The pilot of this training quadcopter flies by a small camera at the nose. The bracket hangs it under a crossbar and lets a student set its tilt. Datum: middle of the crossbar's underside.
- Crossbar: two M3 screws, 34 mm apart, with locknuts below.
- Camera: body 19 mm wide and 19 mm high, reaching 9.5 mm behind its pivot. The 14 mm lens ends 14.7 mm ahead of the pivot.
- Each side of the camera has two M2 threads, one on the pivot and one 5 mm behind it. M2 x 6 screws with 0.8 mm rubber washers under their heads are given.
- Tilt at least from level to 25° up, held by friction.
- In a crash a wall comes to 25 mm ahead of the datum; the lens must stay behind it.
- 100 a year, no moulds.

Two cheeks, 19 mm apart, hold the camera between them. The pivot screws sit in round holes, and the second pair runs in arcs of 5 mm radius that allow 10° down to 30° up. Tightening all four clamps the angle.

The pivot's place must leave room for the swing. At 10° down the camera's upper rear corner stands 9.5 x √2 x sin 55° = 11 mm above the pivot. With the pivot 16.5 mm below the crossbar and a 3 mm flange, 13.5 mm are free. The pivot lies 7.7 mm ahead of the datum. The lens's edge swings on 16 mm, so it reaches 23.7 mm and stays behind the wall.

The cheeks are 3 mm thick. After cheek and washer, 2.2 mm of each M2 x 6 screw remains in the camera.

It is printed solid in PETG, on its back. The beads run from the flange into both cheeks, so a knock on the lens doesn't peel layers apart.

CAD program (CadQuery, mm):

```python
"""Camera bracket. Hangs under the crossbar: the camera pivots between its cheeks, and lock screws run in their arcs"""

import math

import cadquery as cq

M3_PRINTED = 3.6
M2_PRINTED = 2.4
BAR_Y = -160.3
BRACKET_PITCH = 34
CAMERA_W = 19
CAMERA_Y, CAMERA_DROP, LOCK_R, TILT = -168, 16.5, 5, (-10, 30)
BRACKET_T, BRACKET_FRONT, BRACKET_BACK, CHEEK_T = 3, -9.5, 3.5, 3

pivot = (CAMERA_Y - BAR_Y, -CAMERA_DROP)


def around_pivot(radius, angle):
    a = math.radians(angle)
    return (pivot[0] + radius * math.cos(a), pivot[1] + radius * math.sin(a))


flange = (
    cq.Workplane("XY")
    .rect(BRACKET_PITCH + 2 * BRACKET_BACK, 2 * BRACKET_BACK)
    .extrude(-BRACKET_T)
    .edges("|Z").edges("<Y").fillet(3)
    .union(
        cq.Workplane("XY")
        .center(0, (BRACKET_FRONT + BRACKET_BACK) / 2)
        .rect(CAMERA_W + 2 * CHEEK_T, BRACKET_BACK - BRACKET_FRONT)
        .extrude(-BRACKET_T)
    )
    .faces(">Z").workplane(origin=(0, 0, 0))
    .rarray(BRACKET_PITCH, 1, 2, 1)
    .hole(M3_PRINTED)
)

cheek_plane = cq.Workplane("YZ", origin=(CAMERA_W / 2, 0, 0))
front_corners = cq.selectors.BoxSelector(
    (CAMERA_W / 2, pivot[0] - 5, pivot[1] - 7),
    (CAMERA_W / 2 + CHEEK_T, pivot[0] - 2.5, pivot[1] + 1),
)
cheek = (
    cheek_plane
    .polyline([
        (BRACKET_BACK, -BRACKET_T),
        (BRACKET_FRONT, -BRACKET_T),
        (pivot[0] - 4.5, pivot[1]),
        (pivot[0] - 3, pivot[1] - 6),
        (BRACKET_BACK - 5, pivot[1] - 6),
        (BRACKET_BACK, pivot[1] - 1),
    ])
    .close()
    .extrude(CHEEK_T)
    .edges("|X").edges(front_corners).fillet(3)
)
pivot_hole = cheek_plane.moveTo(*pivot).circle(M2_PRINTED / 2).extrude(CHEEK_T)

# shorter than the range by the screw's play
start, end = 2 - TILT[1], -TILT[0] - 2
middle = (start + end) / 2
inner, outer = LOCK_R - M2_PRINTED / 2, LOCK_R + M2_PRINTED / 2
tip_r = math.hypot(LOCK_R, M2_PRINTED / 2)
tip_angle = math.degrees(math.atan2(M2_PRINTED / 2, LOCK_R))
lock_slot = (
    cheek_plane
    .moveTo(*around_pivot(inner, start))
    .threePointArc(around_pivot(inner, middle), around_pivot(inner, end))
    .threePointArc(around_pivot(tip_r, end + tip_angle), around_pivot(outer, end))
    .threePointArc(around_pivot(outer, middle), around_pivot(outer, start))
    .threePointArc(around_pivot(tip_r, start - tip_angle), around_pivot(inner, start))
    .close()
    .extrude(CHEEK_T)
)
cheek = cheek.cut(pivot_hole).cut(lock_slot)

result = flange.union(cheek).union(cheek.mirror("YZ"))
```
